Six upright members join the two end decks of a small six-sided satellite, one in each corner. Six are needed a year. Heights are measured down from the upper deck's inner face.

- The decks are 530 mm apart. An M5 screw reaches 10 mm into the upper end and an M8 screw 15 mm into the lower end, both on the axis.
- At each end a 4 mm dowel, fixed 7 mm deep in this part, stands 10 mm from the axis toward the satellite's centre.
- Two side panels lie 14 mm from the axis, facing 30 degrees to either side of straight outward. Each takes M4 screws at 30, 124, 218, 312, 406 and 500 mm, reaching 6 mm in.
- A bearing block sits opposite the left-hand panel (looking outward, upper deck on top), 14 mm from the axis. Two M5 screws at 300 and 324 mm hold it from the panel's side, with nothing standing proud.
- Cable stays are bonded to the two inward sides, also 14 mm from the axis.
- End load at launch: 3.4 kN, either way.

Panels, block and stays all want flats 14 mm from the axis at 60 degree steps. Hexagon bar, 28 mm across flats, has them as bought, so only the ends and holes need work. I take 6061-T6, saw it long, and face it to 530 mm on the lathe, where the end threads are tapped too. The cross holes are made in a jig.

The load is small: 3.4 kN on roughly 500 mm² at the countersunk holes is about 7 MPa. The flats set the section, not strength.

The M4 threads are 7.2 mm deep and their drillings 9.3 mm. Two such holes lie at each height, 60 degrees apart, and this depth leaves about 1.8 mm between their ends.

The block's two holes go right through and are countersunk on the panel's side, so the panel lies flat over the screws. They sit 12 mm above and below an M4 hole. The dowel holes are 0.02 mm under size, to keep their dowels.

The model, in CadQuery:

```python
"""Post."""

import math
import cadquery as cq

PITCH = {2.5: 0.45, 3: 0.5, 4: 0.7, 5: 0.8, 6: 1.0, 8: 1.25}
CLEAR = {2.5: 2.9, 3: 3.4, 4: 4.5, 5: 5.5, 8: 9}
SUNK_HEAD = 2.24  # ISO 10642, in diameters
PRESS = 0.02  # an m6 pin that must stay is pressed into a hole reamed so much under; one that must come out has as much over
BODY_L = 550
DECK_T = 10
MID_Z = -292  # the upper face of a third deck, DECK_T thick, that rests on the bearing block
FAR_Z = DECK_T - BODY_L
POST_AF = 28
POST_L = BODY_L - 2 * DECK_T
DOWEL_D = 4
DOWEL_IN = 10
TIE_ZS = (-8, -32)
SCREW_YS = [BODY_L / 2 + 94 * (k - 2.5) for k in range(6)]


def drill(body, face, points, d, depth):
    return body.copyWorkplane(cq.Workplane(face)).pushPoints(points).hole(d, depth)


def tap(body, face, points, size, depth):
    """A blind thread, drilled three pitches deeper."""
    body = drill(body, face, points, size, depth)
    return drill(body, face, points, round(size - PITCH[size], 1), depth + 3 * PITCH[size])


def sink(body, face, points, size):
    return (
        body.copyWorkplane(cq.Workplane(face))
        .pushPoints(points)
        .cskHole(CLEAR[size], size * SUNK_HEAD, 90)
    )


def post_face(side):
    """The face that carries the panel to that side (1 is left, looking outward); x points up the post, x = 0 at the upper deck's outer face, 10 above the post's upper end."""
    a = math.radians(30 * side)
    out = cq.Vector(math.cos(a), math.sin(a), 0)
    return cq.Plane(origin=out * (POST_AF / 2), xDir=(0, 0, 1), normal=out)


TIES = [(MID_Z - DECK_T + z, 0) for z in TIE_ZS]


def make_post():
    top = cq.Plane(origin=(0, 0, -DECK_T), xDir=(1, 0, 0), normal=(0, 0, 1))
    bottom = cq.Plane(origin=(0, 0, FAR_Z), xDir=(1, 0, 0), normal=(0, 0, -1))
    part = (
        cq.Workplane("XY", origin=(0, 0, FAR_Z))
        .polygon(6, POST_AF / math.cos(math.radians(30)))
        .extrude(POST_L)
    )
    part = tap(part, top, [(0, 0)], 5, 11.5)
    part = tap(part, bottom, [(0, 0)], 8, 17.5)
    for end in (top, bottom):
        part = drill(part, end, [(-DOWEL_IN, 0)], DOWEL_D - PRESS, 8)
    for side in (1, -1):
        part = tap(part, post_face(side), [(-y, 0) for y in SCREW_YS], 4, 7.2)
    return sink(part, post_face(1), TIES, 5)


result = make_post()
```
